This is the weather cover over a survey drone's sensor tray, in full sun and rain. x runs forward, y sideways, z up from the tray's upper face; the tray spans x -124 to 123, y ±64.

- Screw posts, tops at z 18.5: (96, ±54), (32, ±59), (-31, ±59), (-91, ±59).
- Cameras look out at z 12: x ±60 on both flanks, y ±51 at the tail. Range sensors: x 0 on the flanks, y 0 at the tail.
- Looking up at x -97: cameras at y ±27, a ranger between.
- Ahead of x 79 the nose's rim stands at z 18.5, under foam squeezed to 0.7 mm.
- Light sensor bracket: (47, ±41) and (111, ±41), at z 31.5.
- Beacon at x -18, button at x -61, both 13 mm; lamps, 8 mm, at (-101, ±49).
- Cooling air enters a box, x 68 to 122, y ±31, rim at z 24.3, and leaves near x -54, y ±46. Rain that falls in drains from the box, and from cups under the exhaust slots, rims at z 18.4.
- USB-C sockets: (-1, ±47), each under a rubber cover that keeps rain out and turns on a stem at (22, ±42).

Sun and rain point to ASA. It is injection moulded as one shell with a 1.8 mm wall, and slides in the mould form the windows in flanks and tail.

Round a flat crown the top slopes to the eaves, which leads water off. Ten low ribs, 0.8 mm high, run along the crown. At the front the skirt steps up over the nose's rim and leaves the 0.7 mm that the foam needs.

Air enters by two slots, each 10 × 25 mm. A thin wall hangs from the roof and laps the air box by 3 mm, so that incoming air can't easily bypass it. The exhaust slots lie in sunken wells; their lips hang 1 mm below the well's floor, so that drops fall off there instead of creeping along the underside.

Two more wells surround the USB openings, 14 × 8 mm each, which pass a plug's grip. Four bosses rise to z 31.5 for the light sensor bracket, and the eight roof screws sit in recesses. The two front ones, at (96, ±54), lie where the roof steps over the nose's rim. If their seats ended with that step, at z 19.2, they would hang 0.7 mm above their posts and be only 1.1 mm thick, so the screws would bend them and crush the foam. Both seats therefore reach down past the step to z 18.5, which gives them their full 1.8 mm.

The part in CadQuery (millimetres):

```python
"""Roof. The tray's upper face, z 0 in the brief, lies at z 381 here; x and y are the same."""

import math
import cadquery as cq

DRAFT = 1
LOW_DRAFT = 0.6
WALL = 1.8
PILOT = 2.3
BOSS = 6.2
SMALL_CLEAR = 2.6
DECK = 286
NOSE_TOP = 399.5
SEAM_X0, SEAM_X1 = 71, 79
TRAY_Z = 379
GASKET_GAP = 0.7
ROOF_LOW, ROOF_EAVE, ROOF_EDGE, ROOF_TOP, ROOF_RING, SENSOR_Z = TRAY_Z + GASKET_GAP, 402, 405.5, 409.3, 0.6, 393
ROOF_HALF = [(136, 30.5, 14), (96.5, 67, 14), (-117, 67, 9), (-127, 40, 14)]
CROWN_HALF = [(121, 27, 6), (106, 36, 6), (-108, 36, 4), (-111, 28, 6)]
ROOF_SCREWS = [(x, k * y) for x, y in ((96, 54), (32, 59), (-31, 59), (-91, 59)) for k in (-1, 1)]
ROOF_SEAT = 399.5
EYE_HOLE = 12.5
RANGER_PITCH = 12
RANGER_D = 13
RANGER_HOLE = 10.5
SIDE_EYE_X = 60
SIDE_EYE_Y = 64.4
REAR_EYE = (-117.5, 51)
REAR_RANGER_X = -124.4
UP_EYE = (-97, 27, 407)
BEACON_X = -18
BUTTON_X = -61
BEACON_D = 13
ROOF_LAMP = (-101, 49)
ROOF_LAMP_D = 8
VENT_X0, VENT_X1, VENT_Y0, VENT_Y1, WELL_FLOOR = -76, -32, 39, 53, 404
INTAKE_X, INTAKE_LONG, INTAKE_HALF = 113, 10, 27
VENT_SPANS = ((-73.5, -65), (-55, -34.5))
BAFFLE = 1.2
AIR_BOX = [(121.9, 27.2, 2), (118.2, 30.9, 2), (68, 30.9, 3)]
AIR_BOX_TOP = 405.3
COVER_HALF = [(-14, 38.5, 1.5), (34, 38.5, 1), (20, 56, 3), (-9, 56, 3)]
COVER_STEM = (22, 42)
USB = (-1, 47)
LIGHT_Z = 412.5
LIGHT_FEET = [(x, y) for x in (47, 111) for y in (-41, 41)]


def tan(angle):
    return math.tan(math.radians(angle))


XY = cq.Plane.XY()


def facing(origin, z_dir, x_dir):
    return cq.Plane(origin=origin, xDir=x_dir, normal=z_dir)


TRAY_EYES = [*[facing((x, k * SIDE_EYE_Y, SENSOR_Z), (0, k, 0), (-k, 0, 0)) for x in (SIDE_EYE_X, -SIDE_EYE_X) for k in (1, -1)],
             *[facing((REAR_EYE[0], k * REAR_EYE[1], SENSOR_Z), (-1, 0, 0), (0, -1, 0)) for k in (1, -1)]]
TRAY_RANGERS = [*[facing((0, k * SIDE_EYE_Y, SENSOR_Z), (0, k, 0), (1, 0, 0)) for k in (1, -1)], facing((REAR_RANGER_X, 0, SENSOR_Z), (-1, 0, 0), (0, 1, 0))]
UP_EYES = [facing((UP_EYE[0], k * UP_EYE[1], UP_EYE[2]), (0, 0, 1), (1, 0, 0)) for k in (1, -1)]
UP_RANGER = facing((UP_EYE[0], 0, UP_EYE[2]), (0, 0, 1), (0, 1, 0))
ORIGIN = [(0, 0)]


def rect(x0, x1, y0, y1, r=0):
    return [(x0, y0, r), (x1, y0, r), (x1, y1, r), (x0, y1, r)]


def centred(wide, high, r=0):
    return rect(-wide / 2, wide / 2, -high / 2, high / 2, r)


def flipped(corners, side=-1):
    return [(x, side * y, *r) for x, y, *r in corners][::side]


def both(half):
    return [*half, *flipped(half)]


def bends(corners):
    """Each corner with its radius, and the directions in and out."""
    points = [cq.Vector(*c[:2]) for c in corners]
    for k, c in enumerate(corners):
        yield points[k], (*c, 0)[2], (points[k] - points[k - 1]).normalized(), (points[(k + 1) % len(points)] - points[k]).normalized()


def inset(corners, by):
    sense = math.copysign(1, sum(math.atan2(u.cross(v).z, u.dot(v)) for _, _, u, v in bends(corners)))
    moved = []
    for p, r, u, v in bends(corners):
        q = p + cq.Vector(0, 0, sense).cross(u + v) * (by / (1 + u.dot(v)))
        moved.append((q.x, q.y, r and max(r - by * math.copysign(1, sense * u.cross(v).z), 0.3)))
    return moved


def outline(corners, on=XY, z=0):
    """A closed wire with rounded corners, at height z on a plane."""
    arcs = []
    for p, r, u, v in bends(corners):
        half = u.getAngle(v) / 2
        reach = r * math.tan(half)
        middle = p + (v - u).normalized() * (r * (1 / math.cos(half) - 1))
        arcs.append((r, p - u * reach, middle, p + v * reach))
    path = cq.Workplane(on).workplane(offset=z).moveTo(arcs[0][1].x, arcs[0][1].y)
    last = arcs[0][1]
    for r, start, middle, end in arcs:
        if (start - last).Length > 1e-6:
            path = path.lineTo(start.x, start.y)
        if r:
            path = path.threePointArc((middle.x, middle.y), (end.x, end.y))
        last = end
    return path.close()


def stack(levels, on=XY):
    """A ruled loft through (outline, height)."""
    return cq.Workplane(obj=cq.Solid.makeLoft([outline(corners, on, z).val() for corners, z in levels], True))


def pad(corners, z0, z1, draft=DRAFT, on=XY):
    """An extrusion from z0 to z1 that narrows by the draft."""
    if draft:
        return stack([(corners, z0), (inset(corners, abs(z1 - z0) * tan(draft)), z1)], on)
    return outline(corners, on, z0).extrude(z1 - z0)


def posts(spots, d, z0, z1, draft=0, on=XY):
    """Round bosses, d across at z0."""
    high = abs(z1 - z0)
    up = on.zDir * (-1 if z1 < z0 else 1)
    feet = [on.toWorldCoords((x, y, z0)) for x, y in spots]
    if draft:
        solids = [cq.Solid.makeCone(d / 2, d / 2 - high * tan(draft), high, foot, up) for foot in feet]
    else:
        solids = [cq.Solid.makeCylinder(d / 2, high, foot, up) for foot in feet]
    return cq.Workplane().newObject(solids)


def ranger_outline(play=0):
    return centred(RANGER_PITCH + RANGER_D + play, RANGER_D + play, (RANGER_D + play) / 2)


RANGER_LENSES = [(-RANGER_PITCH / 2, 0), (RANGER_PITCH / 2, 0)]
NOSE_RIM = [(0, TRAY_Z), (SEAM_X0, TRAY_Z, 3), (SEAM_X1, NOSE_TOP)]
NOSE_SIDE = [*NOSE_RIM, (200, NOSE_TOP), (200, DECK), (0, DECK)]
VENT_SLOTS = [flipped(rect(x0, x1, VENT_Y0 + 3, VENT_Y1 - 3, 1), side) for x0, x1 in VENT_SPANS for side in (-1, 1)]


def fence(corners, z0, z1):
    """A closed wall inside an outline, with its free edge at z0."""
    return pad(corners, z0, z1, -LOW_DRAFT).cut(pad(inset(corners, BAFFLE), z0, z1, LOW_DRAFT))


def roof_levels(wall=0):
    """The roof's skin, or the room under it."""
    skirt = inset(both(ROOF_HALF), wall)
    return [(skirt, ROOF_LOW), (inset(skirt, 0.4), ROOF_EAVE - 0.6 * wall), (inset(skirt, 6 - 0.8 * wall), ROOF_EDGE - wall), (both(CROWN_HALF), ROOF_TOP - wall)]


ROOF_LAMPS = [(ROOF_LAMP[0], k * ROOF_LAMP[1]) for k in (1, -1)]
ROOF_SEAM = inset(NOSE_SIDE, -GASKET_GAP)
ROOF_WELLS = [flipped(shape, side) for shape in (rect(VENT_X0, VENT_X1, VENT_Y0, VENT_Y1, 2), COVER_HALF) for side in (-1, 1)]


def roof_room(wall=WALL):
    room = stack(roof_levels(wall))
    for shape in ROOF_WELLS:
        room = room.cut(pad(inset(shape, -1.4), WELL_FLOOR - 1.4, ROOF_TOP, -DRAFT))
    room = (
        room.cut(posts(ROOF_SCREWS, 7.4, ROOF_SEAT, ROOF_TOP, -DRAFT))
        .cut(posts(LIGHT_FEET, BOSS, LIGHT_Z - 10.5, ROOF_TOP, -DRAFT))
        .cut(posts(ROOF_LAMPS, ROOF_LAMP_D + 6, WELL_FLOOR - 1.4, ROOF_TOP, -DRAFT))
    )
    for slot in VENT_SLOTS:  # drip lips
        room = room.cut(pad(inset(slot, -0.9), WELL_FLOOR - 2.4, WELL_FLOOR, 0))
    return room.cut(fence(inset(both(AIR_BOX), -0.3 - BAFFLE), AIR_BOX_TOP - 3, ROOF_TOP))  # laps the air box


ribs = (
    cq.Workplane("XY", origin=(12, 0, ROOF_TOP))
    .rarray(1, 6.6, 1, 10)
    .rect(184, 3.2)
    .extrude(0.8)
    .cut(posts([(BEACON_X, 0), (BUTTON_X, 0)], 26, ROOF_TOP, ROOF_TOP + 0.8))
)

roof = (
    stack(roof_levels())
    .union(ribs)
    .union(posts(LIGHT_FEET, BOSS + 0.8, LIGHT_Z, ROOF_EDGE - 1, -DRAFT))
    .union(posts([(BEACON_X, 0), (BUTTON_X, 0)], 20, ROOF_TOP, ROOF_TOP + ROOF_RING, 45))
    .union(posts([(UP_EYE[0], k * UP_EYE[1]) for k in (-1, 1)], 21.5, ROOF_TOP - ROOF_RING, ROOF_TOP + ROOF_RING, 35))
)
for at in TRAY_EYES[:4]:
    roof = roof.union(posts(ORIGIN, 16.6, 1.8, 3.4, 25, at))
for at in TRAY_RANGERS:
    roof = roof.union(pad(ranger_outline(2), 1.8, 2.9, 0, at))
for at in TRAY_EYES[4:]:
    roof = roof.union(posts(ORIGIN, EYE_HOLE + 3, 7, 0, -5, at))

roof = roof.cut(roof_room()).cut(pad(ROOF_SEAM, -80, 80, 0, cq.Plane.XZ()))
roof = roof.union(posts(ROOF_SCREWS[:2], 7.4, ROOF_SEAT, ROOF_SEAT + 1.8, -DRAFT))  # the front screw seats reach past the step to their posts

for at in TRAY_EYES:
    roof = roof.cut(posts(ORIGIN, EYE_HOLE, -0.2, 10, -2, at))
for at in TRAY_RANGERS:
    roof = roof.cut(posts(RANGER_LENSES, RANGER_HOLE, 0, 4, -DRAFT, at))
for at in UP_EYES:
    roof = roof.cut(posts(ORIGIN, EYE_HOLE, 0, 4, -35, at))
roof = roof.cut(posts(RANGER_LENSES, RANGER_HOLE, 0, 4, 0, UP_RANGER))
roof = roof.cut(pad(centred(2 * RANGER_PITCH + 5, RANGER_D + 3, 3), ROOF_TOP - UP_EYE[2] - 0.4, 4, -30, UP_RANGER))
for slot in VENT_SLOTS:
    roof = roof.cut(pad(slot, WELL_FLOOR, WELL_FLOOR - 3, 0))
roof = roof.cut(posts([(COVER_STEM[0], k * COVER_STEM[1]) for k in (-1, 1)], 2.6, WELL_FLOOR, WELL_FLOOR - 2))
for shape in ROOF_WELLS:
    roof = roof.cut(pad(shape, WELL_FLOOR, ROOF_TOP + 1, -DRAFT))
for side in (-1, 1):
    roof = roof.cut(pad(flipped(rect(INTAKE_X - INTAKE_LONG / 2, INTAKE_X + INTAKE_LONG / 2, 2, INTAKE_HALF, 1.5), side), ROOF_TOP + 1, ROOF_EDGE))
    roof = roof.cut(pad(flipped(rect(USB[0] - 7, USB[0] + 7, USB[1] - 4, USB[1] + 4, 2), side), WELL_FLOOR, WELL_FLOOR - 2, 0))  # takes a USB-C plug's 12.35 x 6.5 grip
roof = (
    roof.cut(posts(ROOF_SCREWS, 4.8, ROOF_SEAT + 1.8, ROOF_TOP, -DRAFT))
    .cut(posts(ROOF_SCREWS, SMALL_CLEAR, ROOF_SEAT, ROOF_TOP))
    .cut(posts(LIGHT_FEET, PILOT, LIGHT_Z, LIGHT_Z - 9.2))
    .cut(posts(ROOF_LAMPS, ROOF_LAMP_D + 3.2, WELL_FLOOR + 0.5, ROOF_TOP, -DRAFT))
    .cut(posts(ROOF_LAMPS, ROOF_LAMP_D + 0.2, ROOF_EAVE, ROOF_TOP))
    .cut(posts([(BEACON_X, 0), (BUTTON_X, 0)], BEACON_D + 0.2, ROOF_EDGE, ROOF_TOP + ROOF_RING))
)

result = roof
```
